The battery and payload of a quadcopter, 2.9 kg together, are strapped on top of this part with two 20 mm straps and press on it with up to 83 N in a hard pull-up. It rests on posts at (±10.5, ±34) and (±10, 83), measured from the aircraft's centre with y toward the tail, and is held by M3 screws, whose heads must not stand up under the pack; at the front pair another 2 mm plate laps over it and is held by the same screws. Nuts on the electronics end 3.5 mm below it, a capacitor that lies across at y 25 ends 2.15 mm below it, and the straps, 2 mm thick, pass between. Two 4 mm battery leads rise side by side through it behind y 79. The yearly number is 20,000.

The worst load lies between the posts at y ±34, a span of 68 mm: 83 x 68 / 8 = 705 N mm. I use 2 mm 7075-T6, blanked and anodised. Counting only the two side rails, each at least 4.5 mm wide, the stress is 705 / 6 = 118 MPa and the sag 0.8 mm. The nuts below stay clear, by 3.5 - 2 - 0.8 = 0.7 mm under the strap. The capacitor would not: a strap across it leaves 2.15 - 2 = 0.15 mm, and by the same reckoning the plate sags 0.3 mm there, so a hard pull-up would press the strap onto it. The rear strap therefore runs ahead of the capacitor, at y 0 to 20; the capacitor is 10 mm thick and starts just behind that. Only the plate lies over it, and stays clear by 2.15 - 0.3 = 1.85 mm.

That allows a lattice of windows between the rails, with diagonals that brace them. Each strap gets a shallow waist in the edges, at least 1 mm deep a side, which keeps it from creeping. The rubber pad between this plate and the pack has waists too. I ask its designer to start the rear one at y 0 instead of y 7, or the pad stands out 0.3 mm past this plate under the strap.

Four holes are countersunk for flat-headed M3 screws, so the pack lies flat. The front pair are plain 3.2 mm holes, since the heads there sit in the plate that laps over. Between the last posts the tail is open in an 11 mm notch, which takes the two leads side by side.

The model, in CadQuery:

```python
"""Top plate."""

import math

import cadquery as cq

SIDES = (1, -1)
DECK_T = 2
M3_HOLE = 3.2
SINK_HOLE, SINK_D = 3.4, 6  # for a DIN 7991 M3 screw
MID_POST = (10.5, 34)
REAR_POST = (10, 83)
WINDOW_R = 0.8
# Each waist takes a battery strap 20 x 2. The rear one ends at y 20, ahead of the capacitor.
TOP_EDGE = [(4, -36.5, 2), (8, -38.5, 2), (15.5, -38.5, 4), (15.5, -30.5, 3), (14.5, -28, 3), (14.5, -7, 3), (15.5, -5, 3), (15.5, -2, 3),
            (14.5, 0, 3), (14.5, 20, 3), (15.5, 22, 3), (17, 30.5, 3), (17, 37.5, 3), (14, 41.5, 3), (11.5, 62, 10), (10.5, 66.5, 4), (15, 73.5, 3),
            (14.5, 86, 3), (8, 90.5, 1), (5.5, 87, 2), (5.5, 79, 4)]
LATTICE = [[(2, 1.2), (9.3, 1.2), (2, 6.2)], [(10, 3.4), (10, 8.3), (2, 14.3), (2, 8.9)], [(10, 11.2), (10, 24), (3.3, 16.6)]]
END_WINDOW = [(1.2, 18.2), (10.5, 29), (1.2, 29)]
TAIL_WINDOW = [(5.5, 38.5, 3), (5.5, 48, 10), (3.2, 62, 2)]
TAIL_HOLE_Y, TAIL_HOLE_D, TIE_SLOT = 72, 6.5, (6.2, 3.8, 1.8)


def rounded(corners, radius=0):
    """A closed outline through corners (x, y) or (x, y, radius)."""
    outline = cq.Workplane("XY")
    points = [cq.Vector(c[0], c[1]) for c in corners]
    for i, (corner, point) in enumerate(zip(corners, points)):
        r = corner[2] if len(corner) > 2 else radius
        before = (points[i - 1] - point).normalized()
        after = (points[(i + 1) % len(points)] - point).normalized()
        half_angle = before.getAngle(after) / 2
        setback = r / math.tan(half_angle)
        start = point + before * setback
        middle = point + (before + after).normalized() * (r / math.sin(half_angle) - r)
        end = point + after * setback
        outline = outline.lineTo(start.x, start.y) if i else outline.moveTo(start.x, start.y)
        outline = outline.threePointArc((middle.x, middle.y), (end.x, end.y))
    return outline.close()


def whole(half):
    """The corners of both halves of an outline."""
    return [*half, *[(-c[0], *c[1:]) for c in reversed(half)]]


def flipped(corners, sx=1, sy=1):
    return [(sx * c[0], sy * c[1], *c[2:]) for c in corners]


def pair(point):
    return [(s * point[0], point[1]) for s in SIDES]


def four(point):
    return [(sx * point[0], sy * point[1]) for sy in SIDES for sx in SIDES]


plate = rounded(whole(TOP_EDGE)).extrude(DECK_T)
for window in [*LATTICE, END_WINDOW]:
    for sx, sy in four((1, 1)):
        plate = plate.cut(rounded(flipped(window, sx, sy), WINDOW_R).extrude(DECK_T))
plate = plate.cut(rounded(whole(TAIL_WINDOW)).extrude(DECK_T))

result = (
    plate.faces(">Z").workplane(origin=(0, 0, DECK_T))
    .pushPoints(pair((TIE_SLOT[0], TAIL_HOLE_Y))).slot2D(*TIE_SLOT[1:], angle=90).cutThruAll()
    .pushPoints([(0, TAIL_HOLE_Y)]).hole(TAIL_HOLE_D)
    .pushPoints(four(MID_POST)[2:]).hole(M3_HOLE)
    .pushPoints([*pair(MID_POST), *pair(REAR_POST)]).cskHole(SINK_HOLE, SINK_D, 90)
)
```
